A user sets an air regulator by lifting this part 3 mm, turning it by bare hand and pushing it down to lock. It sits on a fixed neck; heights count from the shoulder at the neck's foot.

- Neck: 21.8 mm diameter, flat top at 18.3 mm.
- On its side: two springy detents, 22.9 mm across, from 2.2 to 4.1 mm; two rigid arcs, also 22.9 mm, from 4.8 mm up. The knob clicks below the detents when locked and above them when lifted; the arcs must keep it on.
- On its top: 18 radial teeth, 1.2 mm wide, 2.7 mm high, from 8 to 9.9 mm radius.
- Screw: 5.9 mm square, from 18 to 25.6 mm. It takes 0.44 N m, and up to 1.5 N m against its end stops.
- One turn is 0.1 MPa; locking may shift the setting by 0.02 MPa.
- A panel nut of 28.4 mm bore must pass over the fitted knob.
- Indoors, 5 to 50 °C; 200,000 a year.

Lifting has to free the teeth yet keep hold of the screw. Six bars inside the knob reach 2.5 mm into the gaps, so a 3 mm lift clears them by 0.5 mm. The square socket is 7.8 mm deep and still holds 4.3 mm of the screw when lifted.

The teeth stand 20° apart, so the nearest gap is at most 10° away. That shifts the setting by 0.1 × 10/360 = 0.003 MPa.

The skirt's bore is 23.3 mm, with a 22.2 mm bead. To go on, the bead must spring over the 22.9 mm arcs, which calls for a tough plastic and a thin skirt: PA6, 1.5 mm thick. The bead slopes both ways, so it also strips off the mould's core, once slides have freed the skirt's outside.

Twenty-four ribs give grip. They reach 27.8 mm, which lets the panel nut pass with 0.3 mm on each side. At that radius 0.44 N m takes 0.44/0.0139 = 32 N.

The part in CadQuery (millimetres):

```python
"""Knob. Z = 0 is its lower rim, which stands 0.4 mm above the shoulder at the neck's foot when locked."""

import math
import cadquery as cq

HEIGHT, PORT_Z = 155, 93
LEDGE = 11.8
STEP_H = 1.5
MEMBRANE = 1
SQUEEZE = 0.2
SLIP_T = 2.5
DISC_T = 1.21
MAIN_SPRING = dict(wire=2.4, outer=15.2, active_coils=5.25, free_length=30.1, fitted_length=30, ends="ground")  # 31 N/mm, for 0.9 MPa
NUT_T = 3
COLLAR_T = 1.5
SQUARE = 5.9
SQUARE_H = 7.6
THRUST_WASHER = (15, 8.4, 1.6)
WASHER_T = THRUST_WASHER[2]
DIAPHRAGM_Z = PORT_Z + LEDGE
DISC_Z = DIAPHRAGM_Z + MEMBRANE - SQUEEZE
SLIP_Z = DIAPHRAGM_Z + STEP_H
BONNET_Z = SLIP_Z + SLIP_T
SPRING_Z = DISC_Z + DISC_T
NUT_Z = SPRING_Z + MAIN_SPRING["fitted_length"]
SCREW_Z = NUT_Z + NUT_T
KNOB_Z = 127.5
GUIDE_AF = 16
ROOF_T = 2.5
ROOF_Z = SCREW_Z + COLLAR_T + WASHER_T - BONNET_Z
BONNET_H = ROOF_Z + ROOF_T
TEETH = 18
TOOTH_W = 1.2
TOOTH_POINT = 0.7
KNOB_BORE = 23.3
KNOB_BEAD = 22.2
KNOB_BEAD_Z = 1.8
KNOB_D, KNOB_H, SKIRT_H, CROWN_D, CROWN_H = 26.8, HEIGHT - KNOB_Z, 6, 20, 2
RIBS_D, RIB_R, RIB_PAIRS, RIB_SPLAY = 27.8, 0.65, 12, 10  # the panel nut, 28.4 over its crests, passes the ribs


def tan(degrees):
    return math.tan(math.radians(degrees))


def spin(*corners):
    """Revolves an outline of (diameter, height) or (diameter, height, corner radius) about the Z axis."""
    points = [(c[0] / 2, c[1]) for c in corners]
    outline = cq.Sketch().polygon(points + points[:1])
    for d, z, radius in (c for c in corners if len(c) == 3):
        corner = cq.selectors.NearestToPointSelector((d / 2, z, 0))
        outline = outline.reset().vertices(corner).fillet(radius)
    return cq.Workplane("XZ").placeSketch(outline.reset()).revolve(360, (0, 0, 0), (0, 1, 0))


def locking_teeth(count, first, inner, outer, root, tip):
    """Radial bars that stand on the height root and end in a ridge, so that they find the gaps of their mates."""
    eaves, half = tip - math.copysign(TOOTH_POINT, tip - root), TOOTH_W / 2
    foot = half + abs(eaves - root) * tan(1)
    tooth = (
        cq.Workplane("YZ", origin=(inner, 0, 0))
        .polyline([(-foot, root), (foot, root), (half, eaves), (0, tip), (-half, eaves)])
        .close()
        .extrude(outer - inner)
    )
    return [tooth.rotate((0, 0, 0), (0, 0, 1), first + k * 360 / count) for k in range(count)]


rim, seat = KNOB_H - CROWN_H, BONNET_Z + BONNET_H - KNOB_Z
knob = spin((0, 0), (KNOB_D - 0.6, 0), (KNOB_D - 0.4, SKIRT_H), (KNOB_D, SKIRT_H), (KNOB_D - 0.6, rim, 0.6), (CROWN_D, rim), (CROWN_D / 2, KNOB_H, 24), (0, KNOB_H))

rib = (
    cq.Workplane("XY", origin=(0, 0, SKIRT_H))
    .circle(RIB_R)
    .workplane(offset=rim - 0.7 - SKIRT_H)
    .center(-0.2, 0)
    .circle(RIB_R - 0.2)
    .loft(combine=False)
    .val()
)
for first in (0, RIB_SPLAY):
    ribs = (
        cq.Workplane("XY")
        .polarArray(RIBS_D / 2 - RIB_R, first, 360, RIB_PAIRS)
        .eachpoint(lambda loc: rib.moved(loc))
    )
    knob = knob.union(ribs)

ramp = (KNOB_BORE - KNOB_BEAD) / 2  # the bead slopes both ways, so that it strips off the core
knob = knob.cut(
    spin((0, 0), (KNOB_BORE, 0), (KNOB_BEAD, 2 * ramp), (KNOB_BEAD, KNOB_BEAD_Z), (KNOB_BORE, KNOB_BEAD_Z + ramp), (KNOB_BORE - 0.15, 8.5), (KNOB_BEAD - 0.05, 15),
         (KNOB_BEAD - 0.3, rim - 2, 1), (CROWN_D - 1, rim - 2), (CROWN_D / 2, KNOB_H - 2.2), (0, KNOB_H - 2.2))
)

boss_top = KNOB_H - 1.5
knob = knob.union(
    spin((0, seat), (12.2 - 2 * (boss_top - seat) * tan(1), seat), (12.2, boss_top), (0, boss_top))  # socket boss
)
for tooth in locking_teeth(TEETH // 3, 0, GUIDE_AF / 2 + 0.2, KNOB_BORE / 2, rim - 1, seat + 0.2):
    knob = knob.union(tooth)

socket = (
    cq.Workplane("XY", origin=(0, 0, seat))
    .rect(SQUARE + 0.35, SQUARE + 0.35)
    .extrude(SQUARE_H + 0.2, taper=0.6)
)
knob = knob.cut(socket)

result = knob
```
